A fan unit is pushed by hand into a square hole in a cabinet's wall, and this seal closes the joint between its flange and the painted sheet.

Measured from the hole's centre, the flange has a square groove: 137.6 outside with 6.3 corner radii, 130.4 inside with 2.7 radii, and 1.4 deep. Once latched, the flange stands 0.5 to 1.0 mm off the sheet, depending on the sheet's thickness; 0.8 is usual. The hole is at most 126 square.

The seal must keep out dust and splashes (IP54) all round, indoors at 0 to 50 °C. At the hardest moment of latching the gap closes to 0.3 mm, and the seal may then push back with no more than 70 N. It stays compressed for years. 50,000 a year.

The room for the seal is groove plus gap, 1.9 to 2.4 mm, and the hand sets the force. That calls for soft foam: microcellular polyurethane that gives about 20 kPa at 25% squeeze and 35 kPa at 40%.

At 3 mm thick it is squeezed by 20 to 36%, and by 27% at the usual gap. A 2.5 mm ring would keep only 4% at the widest gap.

The ring is 3 mm wide, which leaves 0.3 mm of play on each side in the groove. Its area is 528 x 3 = 1,585 mm², so it pushes with 32 N at 20 kPa and about 62 N at the hardest moment.

I cut it in one piece with a steel-rule die, so there is no joint for water to find. The 137 mm outline has 6 mm corners that follow the groove. The 20% on the widest gap is the weak point for the splash test.

CAD program (CadQuery, mm):

```python
"""Gasket."""

import cadquery as cq

GASKET = 137
GASKET_R = 6
GASKET_W = 3
GASKET_T = 3

inner = GASKET - 2 * GASKET_W

opening = (
    cq.Workplane("XY")
    .rect(inner, inner)
    .extrude(GASKET_T)
    .edges("|Z")
    .fillet(GASKET_R - GASKET_W)
)

gasket = (
    cq.Workplane("XY")
    .rect(GASKET, GASKET)
    .extrude(GASKET_T)
    .edges("|Z")
    .fillet(GASKET_R)
    .cut(opening)
)

result = gasket
```
